The door arm of a delivery robot sweeps just under the top cover, from straight ahead to the right. We need something over that arm for the cover to stand on. Datum: door axis, x right, y rear, z = 0 on the roof plate.

- Support: three pillars, top at z = 12, M4, at (80, 50), (−50, 50) and (−55, −85). The door's pivot pin also ends at z = 12, at the centre.
- Cover: six 10 mm bosses come down to z = 18 at (±38, −104), (±95, −56) and (±35, 8). They only rest there.
- Door: its top edge circles at radius 120, higher up. The door is hung first; your part is then lowered past it.

Take 200 N on any one boss. 2,000 a year.

The gap from pillar tops to bosses is 6 mm, so a flat 6 mm plate fills it without spacers. It is laser cut from aluminium 5052 to keep the head light.

The outline comes from two circles. The outermost bosses reach to a radius of almost 116 mm, and the door's edge circles at 120 mm. A radius of 117 mm carries the bosses fully and still drops past the door. Behind, the disc is cut straight at y = 62, 12 mm beyond the rear screws, with its corners rounded.

The arm's sweep leaves no room for a pillar at the front right. The boss at (95, −56) therefore hangs 86 mm outside the line between two pillars. With 200 N there the plate bends with 17 N m, about 13 N/mm² over its full width, and the pillar at (−50, 50) is pulled with some 190 N. An M4 screw holds that easily, so three 4.5 mm holes are all it needs.

The model, in OpenSCAD:

```openscad
// Head bridge. z = 0 here is its underside, which lies at z = 12 above the roof plate.

$fn = 96;

CLEAR_4 = 4.5;  // ISO 273 clearance hole
SHORT_PILLARS = [[80, 50], [-50, 50], [-55, -85]];
// a plate over the door's upper arm
BRIDGE_R = 117;
BRIDGE_BACK = 62;
BRIDGE_T = 6;
CORNER_R = 10;
FAR = 600;

// Round holes of one diameter at the given places.
module holes(d, places) {
    for (p = places)
        translate(p) circle(d = d);
}

module section() {
    difference() {
        circle(BRIDGE_R, $fn = 360);
        translate([-FAR / 2, BRIDGE_BACK]) square(FAR);
    }
}

module bridge() {
    linear_extrude(BRIDGE_T)
        difference() {
            offset(r = CORNER_R) offset(delta = -CORNER_R) section();
            holes(CLEAR_4, SHORT_PILLARS);
        }
}

bridge();
```
